- Moves the push rod that works the jaws of an underwater gripper. It runs dry and greased inside the gripper's spindle.
- Datum: front face of the gearmotor, z forward.
- Gearmotor: hexagon shaft, 4 mm over flats, reaching to z = 5.5; 1.3 N m peak. Its shaft must take no axial force.
- Two thrust bearings, 8 × 16 × 5, lie at z 0 to 5 and 8 to 13, in a 16.1 mm bore.
- Push rod: bronze, M6 × 1 thread, 26 mm deep. Its end stands at z = 17 with the jaws shut and at 29 with them open. It cannot turn.
- Bore ahead of the bearings: 12 mm.
- Load: 1,560 N pull at peak, 1,100 N continuous. The grip must stay when the motor is off.
- 150 a year.

A grip that stays without power needs a thread that locks itself. M6 × 1 climbs at 3.4°, against a friction angle of about 10°. Pulling 1,560 N through it takes about 1.0 N m, inside the motor's 1.3.

A collar 15 mm across and 3 mm thick sits between the two thrust bearings. It passes the rod's force to them in both directions, so the motor's shaft only turns the screw. The drive is a hexagon socket 0.15 mm wide over the flats, which lets the shaft float.

The thread ends at z = 41. That leaves 24 mm engaged with the jaws shut and 12 mm with them fully open, still twice the diameter.

At peak the thread's 20.1 mm² carries 78 MPa of pull plus the twist. I use 42CrMo4, bought quenched and tempered, so nothing warps after turning. Steel on the rod's bronze is a good running pair. The socket is rotary-broached in the lathe.

The model, in FreeCAD:

```python
"""Lead screw. Its collar passes the rod's force to two thrust bearings, so that the gear motor only turns it, by the hexagon.

The gear motor's front face, z = 0 in the brief, is z = 25 here."""

import math
import FreeCAD as App
import Part
from FreeCAD import Vector

HEX_PLAY, BROACH_PILOT = 0.15, 0.2  # over the flats of a gear motor's hexagon: its socket, and the socket's pilot hole
GRIP_MOTOR_FACE = 25
THRUST_BORE = 8
THRUST_W = 5
SCREW_COLLAR_T = 3
SCREW_END = 66


def half_section(points):
    """The half section (radius, z) of a round piece."""
    chain = [Vector(r, 0, z) for r, z in points]
    return Part.Face(Part.makePolygon(chain + chain[:1]))


def rod(d, z0, z1):
    """A cylinder along z."""
    return Part.makeCylinder(d / 2, abs(z1 - z0), Vector(0, 0, min(z0, z1)))


THRUST_Z0 = (GRIP_MOTOR_FACE, GRIP_MOTOR_FACE + THRUST_W + SCREW_COLLAR_T)
THRUST_SEAT = THRUST_Z0[1] + THRUST_W
GRIP_HEX = 4
GRIP_HEX_L = 6
JOURNAL_R = THRUST_BORE / 2 - 0.01
LEAD_SCREW = [
    (0, GRIP_MOTOR_FACE + 0.5),
    (JOURNAL_R - 0.3, GRIP_MOTOR_FACE + 0.5),
    (JOURNAL_R, GRIP_MOTOR_FACE + 0.5 + 0.3),
    (JOURNAL_R, THRUST_Z0[0] + THRUST_W),
    (7.5 - 0.3, THRUST_Z0[0] + THRUST_W),
    (7.5, THRUST_Z0[0] + THRUST_W + 0.3),
    (7.5, THRUST_Z0[1] - 0.3),
    (7.5 - 0.3, THRUST_Z0[1]),
    (JOURNAL_R, THRUST_Z0[1]),
    (JOURNAL_R, THRUST_SEAT + 1 - 0.3),
    (JOURNAL_R - 0.3, THRUST_SEAT + 1),
    (3, THRUST_SEAT + 1),
    (3, SCREW_END - 0.7),
    (3 - 0.7, SCREW_END),
    (0, SCREW_END),
]

screw = half_section(LEAD_SCREW).revolve(Vector(0, 0, 0), Vector(0, 0, 1), 360)

# hexagon socket, with a corner on +x
hex_r = (GRIP_HEX + HEX_PLAY) / 2 / math.cos(math.radians(30))
hex_points = [Vector(hex_r * math.cos(math.radians(60 * i)), hex_r * math.sin(math.radians(60 * i)), GRIP_MOTOR_FACE) for i in range(6)]
socket = Part.Face(Part.makePolygon(hex_points + hex_points[:1])).extrude(Vector(0, 0, GRIP_HEX_L))
screw = screw.cut(socket)
screw = screw.cut(rod(GRIP_HEX + BROACH_PILOT, GRIP_MOTOR_FACE, GRIP_MOTOR_FACE + GRIP_HEX_L + 1))

result = screw
Part.show(result)
```
